Close the end of an electrical cabinet that stands under a wet packing line. Technicians take the closure off for service.

- The opening is 540 mm wide and 308 mm high, in a frame of square tube.
- Along each upright edge stands a 30 mm wide strip, its front 6 mm behind the frame's outer face. Each has two M5 threads, 15 mm in from the opening's edge and 132 mm above and below mid-height.
- Foam tape behind the closure, from strip to strip, seals it against the rails above and below. The strips end 5 mm short of these rails.
- Nothing may stick out past the frame, because trolleys pass close by.
- Each cabinet has two such ends: 40 a year.

There are 6 mm between the strips and the frame's face, and both the sheet and its screw heads must fit in them. A 2 mm sheet with M5 button heads, 2.75 mm high, takes 4.75 mm, so trolleys can't catch on it.

The sheet is 534 x 302 mm, which leaves 3 mm all round for welding error in the frame. Its corners have a 4 mm radius. Four 5.5 mm holes match the threads at 255 mm each side of the middle and 132 mm up and down, which keeps them 12 mm from the nearest edge. They give the screws only 0.25 mm each way, so the strips have to be tacked into the frame with a panel screwed to them.

It stays flat. Folded rims would stiffen it, but the strips back both ends and the foam has to lie on a plain rear face. Stainless 304 stands up to the drips without paint, and laser cutting makes outline and holes in one go.

The corners get foam of their own. Past each strip's end a slot 30 mm long and 5 mm high leads into the cabinet, and the sheet covers only 2 mm of that height, so with the tape alone water could run in through the other 3 mm. Before the panel goes on, a length of foam 5 mm wide and 7 mm thick is squeezed in between each strip end and the rail, and glued to the strip: four to a panel. The slot presses it from 7 to 5 mm. It is 32 mm long, so that 2 mm stand out past the strip and press on the end of the panel's tape. These pieces stay in the frame when the panel comes off, and the program shows only the sheet.

CAD program (build123d, mm):

```python
"""End panel, drawn lying flat: y is up in the cabinet and z points out of it. The origin is the middle of the rear face, which lies on the strips.
Foam 32 x 5 x 7, fitted to the frame, closes the slot between each strip's end and the rail."""

from build123d import *

CLEAR = {2.5: 2.9, 3: 3.4, 4: 4.5, 5: 5.5, 6: 6.6, 8: 9, 10: 11, 12: 13.5}
DOWN = (Align.CENTER, Align.CENTER, Align.MAX)


def each(frame, places):
    return [frame * p for p in places]


def outline(points, plane=Plane.XY):
    """A sketch through corners (x, y) or (x, y, radius)."""
    with BuildSketch() as sketch:
        with BuildLine():
            Polyline(*[p[:2] for p in points], close=True)
        make_face()
        for x, y, r in (p for p in points if len(p) > 2 and p[2]):
            fillet(sketch.vertices().sort_by_distance((x, y, 0))[0], r)
    return plane * sketch.sketch


def plate(points, thickness, plane=Plane.XY, mode=Mode.ADD):
    extrude(outline(points, plane), amount=thickness, dir=plane.z_dir, mode=mode)


def block(x0, x1, y0, y1, z0, z1, radius=0, mode=Mode.ADD):
    plate([(x0, y0, radius), (x1, y0, radius), (x1, y1, radius), (x0, y1, radius)], z1 - z0, Plane.XY.offset(z0), mode)


def cut_through(places, d, depth):
    """Plain holes that go down from each place."""
    with Locations(*places):
        Cylinder(d / 2, depth, align=DOWN, mode=Mode.SUBTRACT)


BASE_W = 660
BASE_TOP = 560
RAIL = 60
LOW_RAIL_Z = 162
BAY_W = BASE_W - 2 * RAIL
BAY_LOW = LOW_RAIL_Z + RAIL / 2
BAY_HIGH = BASE_TOP - RAIL
BAY_H = BAY_HIGH - BAY_LOW
PANEL_T = 2
PANEL_GAP = 3
STRIP_W = 30
PANEL_SCREW_Z = 132
GLAND_X = (-420, -360, -300, -240, -180, -480)
GLAND_DROP = 90
GLAND_HOLE = 20.5
VENT_X = (-70, 400)
VENT_HOLE = 125
VENT_T = 5
VENT_SCREWS = [Pos(x * 68, y * 68, VENT_T) for x in (-1, 1) for y in (-1, 1)]


def panel_screws(bay):
    return [Pos(x * (bay - STRIP_W) / 2, y * PANEL_SCREW_Z, PANEL_T) for x in (-1, 1) for y in (-1, 1)]


bay = BAY_W
rear = False

with BuildPart() as panel:
    block(PANEL_GAP - bay / 2, bay / 2 - PANEL_GAP, PANEL_GAP - BAY_H / 2, BAY_H / 2 - PANEL_GAP, 0, PANEL_T, 4)
    cut_through(panel_screws(bay), CLEAR[5], PANEL_T)
    if rear:
        cut_through([Pos(-x, -GLAND_DROP, PANEL_T) for x in GLAND_X], GLAND_HOLE, PANEL_T)
        for x in VENT_X:
            block(-x - VENT_HOLE / 2, VENT_HOLE / 2 - x, -VENT_HOLE / 2, VENT_HOLE / 2, 0, PANEL_T, 2, Mode.SUBTRACT)
            cut_through(each(Pos(-x, 0, PANEL_T - VENT_T), VENT_SCREWS), CLEAR[5], PANEL_T)

result = panel.part
```
